A spray boom hangs on a drone's frame by a pin at its inner end. This piece joins the boom's tube to that pin. Datum: the pin's centre.

- Boom: carbon tube, 16 mm outside, 14 mm inside, its axis through the datum and square to the pin.
- Frame lug: 12 mm thick, 14 mm wide with a round end, 5.1 mm hole. It comes down from above.
- A shoulder of the frame lies 15 mm above the datum.
- The first nozzle's fittings begin about 140 mm along the tube.
- Loads: 300 N along the tube in a 20 g landing, and 2.5 N m about the vertical axis from braking.
- The pin is drawn for transport, often daily.
- Crop chemicals and rinsing. Yearly need: 240.

A round fork suits a round tube, and it can be turned and bored from bar, then slotted standing in a collet. 6061-T6 is light and anodises well.

The slot is 12.1 mm wide, so the lug's faces guide the cheeks and take the braking moment. Flats 22 mm apart leave cheeks of 4.95 mm and give the M5 screw and its nut square seats. The slot ends 10 mm from the pin, 3 mm clear of the lug's round end. The body is 24 mm across, so it passes under the frame's shoulder.

The tube is bonded in a 16.1 mm bore, 34 mm deep. Over π x 16 x 34 = 1,700 mm², 300 N is 0.2 MPa, so the depth serves more to keep the tube straight. Six millimetres of solid metal separate bore and slot. Along the tube the body thins to 20 mm to save mass.

The model, in CadQuery:

```python
"""Boom fork. z runs out along the boom from the pivot."""

import cadquery as cq

LEAD_IN = 0.5
TUBE_D = 16
SLIP = 0.1
FORK_D, FORK_NECK, FORK_FLATS, FORK_TIP, FORK_CROTCH, FORK_SEAT, FORK_END, PIVOT_HOLE = 24, 20, 22, -8, 10, 16, 50, 5.1
BAND_T = 12


def turned(*profile):
    """Revolves a profile of (diameter, z) about z; it is closed along the axis."""
    points = [(0, profile[0][1]), *[(d / 2, z) for d, z in profile], (0, profile[-1][1])]
    return cq.Workplane("XZ").polyline(points).close().revolve(360, (0, 0), (0, 1))


FORK_PROFILE = [(FORK_D - 4, FORK_TIP), (FORK_D, FORK_TIP + 2), (FORK_D, FORK_SEAT), (FORK_NECK, FORK_SEAT + 4), (FORK_NECK, FORK_END - LEAD_IN), (FORK_NECK - 2 * LEAD_IN, FORK_END)]
BORE_D = TUBE_D + SLIP

# A bore along z with a lead-in at its mouth.
bore = turned((BORE_D + 2 * LEAD_IN, FORK_END), (BORE_D, FORK_END - LEAD_IN), (BORE_D, FORK_SEAT))

tip = cq.Workplane("XY", origin=(0, 0, FORK_TIP))
slot = tip.rect(2 * FORK_D, BAND_T + SLIP).extrude(FORK_CROTCH - FORK_TIP)
flats = (
    tip.pushPoints([(0, side * (FORK_FLATS / 2 + 2)) for side in (1, -1)])
    .rect(FORK_D, 4)
    .extrude(FORK_CROTCH - FORK_TIP)
)
cross_hole = cq.Workplane("XZ").circle(PIVOT_HOLE / 2).extrude(30, both=True)

fork = turned(*FORK_PROFILE).cut(bore).cut(slot).cut(flats).cut(cross_hole)

result = fork
```
